Design the fixed axle for a road wheel that hangs between the two plates of a rocker. All places count from the wheel's middle.

The plates are 6 thick with inner faces at ±71 and 20.5 mm holes. The wheel has two 6204 bearings, 20 mm bore, centred at ±23, with spacers filling the rest of the room between the plates. The stack must be clamped hard by M16 nuts at 100 N m over washers 17 x 37 x 3. One side gets a self-locking nut 19.6 high. The other gets a thin nut of 8 and then a domed nut with 19 of thread.

On a bump the wheel takes 2.5 kN. The axle goes in from outside, past everything already in place, and must come out again after years of mud. 1,200 a year.

Each plate takes 1,250 N, at 74 from the middle, and the bearing's centre is at 23. The moment is 1,250 x 51 = 64 N m, which makes 81 MPa in a 20 mm round bar. C45 carries that easily, and also the nuts' 31 kN, which is about 200 MPa in an M16 thread.

The body measures 19.98 over its zinc, so the inner rings, with bores of 19.99 to 20.00, slide on with 0.01 to 0.02 of play, and the clamped stack keeps them from creeping. Zinc 5 µm thick adds 0.01 to the diameter, so the body is ground to 19.97 before plating. It has one diameter throughout, so the axle goes in from either side, and zinc plating helps it come out again.

The shoulders are at ±76, 1 mm inside the plates' outer faces. The washers therefore press on the plates and clamp the stack, never on the axle's own shoulder.

Each M16 end is 26 long. Past plate and washer 22 remain: enough for the 19.6 locking nut, or for the thin nut plus 14 in the domed one.

The part in FreeCAD (millimetres):

```python
"""Rocker axle."""

import FreeCAD as App
import Part
from FreeCAD import Vector

STACK_PLAY = {"black": 1, "red": 0, "upper": 0.6}  # lets a wheel in between its plates, which the nuts then draw up; the inner rocker plate floats
AXLE_D, AXLE_THREAD, AXLE_STUB, AXLE_SHORT = 19.98, 16, 26, 1  # 20 g6 with M16 ends, whose nuts are tightened to 100 N m
LEAD_IN = 0.5
BEAM_W = 138
PLATE_T = 6  # rockers, bulkheads, end plates, slide caps
FORK_GAP = 84
FORK_T = 8
ROCKER_GAP = 142
THREAD_PITCH = {3: 0.5, 4: 0.7, 5: 0.8, 6: 1, 8: 1.25, 10: 1.5, 12: 1.75, 14: 2, 16: 2}
OUTSIDE = {"black": BEAM_W / 2, "red": ROCKER_GAP / 2 + PLATE_T, "upper": FORK_GAP / 2 + FORK_T}
SHOULDER = {kind: OUTSIDE[kind] - STACK_PLAY[kind] / 2 - AXLE_SHORT for kind in OUTSIDE}  # from an axle's middle to its threaded ends


def half_section(points):
    """A section to revolve about z, from (radius, z) corners."""
    corners = [Vector(r, 0, z) for r, z in points]
    return Part.Face(Part.makePolygon([*corners, corners[0]]))


def mirrored(points):
    """Corners above z = 0, followed by their mirror images."""
    return [*points, *[(r, -z) for r, z in reversed(points)]]


def stub(shoulder, thread, length):
    """Corners of a threaded end above a shoulder, up to the axis."""
    r, lead, end = thread / 2, 0.75 * THREAD_PITCH[thread], shoulder + length
    return [(r, shoulder), (r, end - lead), (r - lead, end), (0, end)]


def axle_profile(kind):
    r, end = AXLE_D / 2, SHOULDER[kind]
    return [(r, end - LEAD_IN), (r - LEAD_IN, end), *stub(end, AXLE_THREAD, AXLE_STUB)]


kind = "red"

axle = half_section(mirrored(axle_profile(kind))).revolve(Vector(0, 0, 0), Vector(0, 0, 1), 360)

result = axle
Part.show(result)
```
